An optical encoder's board must stand at the right height over a spinning glass disc at the back of a motor. This part carries it. Datum: the floor of a round recess in the motor's end plate, heights rearward.

- Recess 75 mm across, 3.5 mm deep: 1.5 mm into the plate's face and 2 mm within a raised rim. The plate has M3 threads at radius 30.5 mm and 30°, 150°, 270°.
- Disc: 46 mm across, its read face at 9.55. Its 16 mm hub passes through the middle.
- Board: 72 mm across, 1.6 mm thick, holes for M3 in line with the threads. Two holes of 2.05 mm at radius 30.5 mm and 210°, 330° place it.
- The reading head stands 3 mm off the board toward the disc. It works at 1.25 to 2.25 mm from it, best near the middle. The lengths that set this gap, the frame's height among them, stray by 0.3 mm at most in all; heat and end play open it by 0.2 mm more.
- The end plate runs warm; disc and board should be shielded from it.
- Light load: the board and its screws.
- 12,000 a year.

Height matters most. Read face at 9.55, a gap of 1.65 and a head of 3 put the board at 14.2 mm, so that is the frame's height. The gap has 0.4 mm of room on the near side and 0.6 mm on the far side. The lengths may take 0.3 mm of either, and heat and end play 0.2 mm of the far side, so 0.1 mm stays in hand on each.

I mould it in PBT-GF30: it conducts little heat, stays stiff when warm, and gives posts and pegs at no extra cost. The form is a cup with a floor 2 mm thick and a wall of about 2 mm, which stands between the disc and the warm plate.

Three posts, 7.4 mm at the foot, carry the board. Long M3 screws pass through board and posts into the plate, so one set holds both. They stand 3.8 mm clear of the disc. Two moulded pegs of 2 mm place the board.

The rim is 74.7 mm and centres in the recess. At the gate it is cut back by 0.6 mm, so the vestige has room.

CAD program (FreeCAD, mm):

```python
"""Encoder frame. A cup round the disc with three screw posts and two pegs for the board; it shields both from the warm plate."""

from math import cos, radians, sin, tan
import FreeCAD as App
import Part
from FreeCAD import Vector

DRAFT = 1
GATE_FLAT = 0.6  # a moulding's rim is set back so far at the gate, whose vestige stands 0.5 at most
CLEARANCE = {3: 3.4, 4: 4.5, 5: 5.5, 6: 6.6}
RECESS_D = 75
ENCODER_R = RECESS_D / 2 - 0.15
ENCODER_H, ENCODER_WALL, ENCODER_BORE, POST_R, POST_D, POST_ANGLE = 14.2, 2, 28, 30.5, 7.4, 30
PEG_D = 2
PEG_H = 2.5
PEG_POST_D = 4
PEG_ANGLES = (210, 330)


def turned(point, angle):
    c, s = cos(radians(angle)), sin(radians(angle))
    return (point[0] * c - point[1] * s, point[0] * s + point[1] * c)


def polar(r, angle):
    return turned((r, 0), angle)


def ring_of(r, count, first=0):
    return [polar(r, first + k * 360 / count) for k in range(count)]


def lean(length, angle=DRAFT):
    return length * tan(radians(angle))


POSTS = ring_of(POST_R, 3, POST_ANGLE)
PEGS = [polar(POST_R, angle) for angle in PEG_ANGLES]


def peg():
    pin = Part.makeCone(PEG_D / 2, PEG_D / 2 - lean(PEG_H), PEG_H)
    return pin.makeChamfer(0.4, [e for e in pin.Edges if e.CenterOfMass.z > PEG_H - 0.01])


def rectangle(x, length, width, z):
    """A closed wire at height z, centred on (x, 0)."""
    a, b = length / 2, width / 2
    corners = [(x - a, -b, z), (x + a, -b, z), (x + a, b, z), (x - a, b, z)]
    return Part.makePolygon([Vector(*p) for p in corners + corners[:1]])


def rib(angle):
    """A drafted web that ties a post to the wall."""
    x, height = POST_R + POST_D / 2 + 0.5, ENCODER_H - 1
    inset = 2 * lean(height)
    web = Part.makeLoft([rectangle(x, 3.6, 1.7, 0), rectangle(x, 3.6 - inset, 1.7 - inset, height)], True, True)
    return web.rotated(Vector(0, 0, 0), Vector(0, 0, 1), angle)


r, flat, slant = ENCODER_R, GATE_FLAT - ENCODER_R, lean(ENCODER_H)

# the cup, its cavity rounded at the floor
cavity = Part.makeCone(r - ENCODER_WALL - slant, r - ENCODER_WALL, ENCODER_H - ENCODER_WALL, Vector(0, 0, ENCODER_WALL))
cavity = cavity.makeFillet(1, [e for e in cavity.Edges if e.CenterOfMass.z < ENCODER_WALL + 0.01])
bore = Part.makeCone(ENCODER_BORE / 2, ENCODER_BORE / 2 + 0.1, ENCODER_WALL)
frame = Part.makeCone(r, r - slant, ENCODER_H).cut(cavity).cut(bore)

# the flat for the gate
outline = [(-RECESS_D, 0), (flat, 0), (flat + slant, ENCODER_H), (-RECESS_D, ENCODER_H), (-RECESS_D, 0)]
gate = Part.Face(Part.makePolygon([Vector(-r, y, z) for y, z in outline]))
frame = frame.cut(gate.extrude(Vector(2 * r, 0, 0)))

# screw posts
posts = [Part.makeCone(POST_D / 2, POST_D / 2 - slant, ENCODER_H, Vector(x, y, 0)) for x, y in POSTS]
ribs = [rib(POST_ANGLE + k * 120) for k in range(3)]
frame = frame.multiFuse(posts + ribs).removeSplitter()
for x, y in POSTS:
    frame = frame.cut(Part.makeCone(CLEARANCE[3] / 2, CLEARANCE[3] / 2 + slant / 2, ENCODER_H, Vector(x, y, 0)))

# pegs for the board
pegs = []
for x, y in PEGS:
    pegs.append(Part.makeCone(PEG_POST_D / 2, PEG_POST_D / 2 - slant, ENCODER_H, Vector(x, y, 0)))
    pegs.append(peg().translated(Vector(x, y, ENCODER_H)))
frame = frame.multiFuse(pegs).removeSplitter()

result = frame
Part.show(result)
```
